A palletizing robot turns on a hollow reducer, and its cables rise through the middle. We need the fixed guard that keeps them away from the gears and the grease.

Heights are from the seat in the base. The seat is 76.2 mm across, and the reducer's fixed carrier closes it from above at 4 mm. The carrier's bore is 60.1 mm from 4 to 69 mm; no grease may pass down there. From 70 to 142 mm a gear sleeve of 63 mm bore spins round the guard at up to 700 rpm. A 60 × 75 × 8 lip seal, fixed in the turning waist, runs on the guard from 181 to 189 mm, at 20 rpm.

The cables form a bundle 40 mm across, and a push-in grommet for a 52 mm hole protects them at the top. There is no load beyond seal friction. We build 150 a year.

The guard has to be a smooth 60 mm cylinder outside, for the seal and the carrier's bore, and as open as possible inside. I turn it from thick C45 tube and leave the 52 mm bore as drawn, since only cables and a grommet touch it. The wall is 4 mm, and the spinning sleeve clears it by 1.5 mm all round.

A flange of 76 × 3.7 mm lies in the base's seat. The carrier traps it with 0.3 mm of play, so the tube needs no screws. An O-ring groove 20 mm up, 1.5 deep and 2.7 wide, closes the gap to the carrier's bore and leaves 2.5 mm of wall.

The tube is 193 mm long and so ends 4 mm above the seal. A 1 mm chamfer outside lets the lip slide on, and 1.5 mm chamfers inside spare the cables. The surface is blackened.

The model, in CadQuery:

```python
"""Cable tube."""

import cadquery as cq

GLAND = {2: (1.5, 2.7), 3: (2.4, 4)}  # O-ring cord: depth and width of its groove
CABLE_TUBE = 60
CABLE_BORE = 52
TUBE_RING = 20
BASE_TOP = 215
WAIST_Z = 300
DECK = 95
TUBE_LENGTH = WAIST_Z + DECK + 4 - (BASE_TOP - 9)


def ring_groove(d, cord, z):
    """The room for an O-ring on a spigot of diameter d."""
    depth, width = GLAND[cord]
    return (
        cq.Workplane("XY", origin=(0, 0, z - width / 2))
        .circle((d + 1) / 2)
        .circle(d / 2 - depth)
        .extrude(width)
    )


tube = (
    cq.Workplane("XY")
    .circle(76 / 2)
    .extrude(3.7)
    .union(cq.Workplane("XY").circle(CABLE_TUBE / 2).extrude(TUBE_LENGTH))
    .cut(cq.Workplane("XY").circle(CABLE_BORE / 2).extrude(TUBE_LENGTH))
)
tube = tube.edges(cq.selectors.RadiusNthSelector(0)).chamfer(1.5)
tube = tube.edges(cq.selectors.RadiusNthSelector(-1)).chamfer(0.5)
tube = tube.faces(">Z").edges(cq.selectors.RadiusNthSelector(-1)).chamfer(1)

result = tube.cut(ring_groove(CABLE_TUBE, 2, TUBE_RING))
```
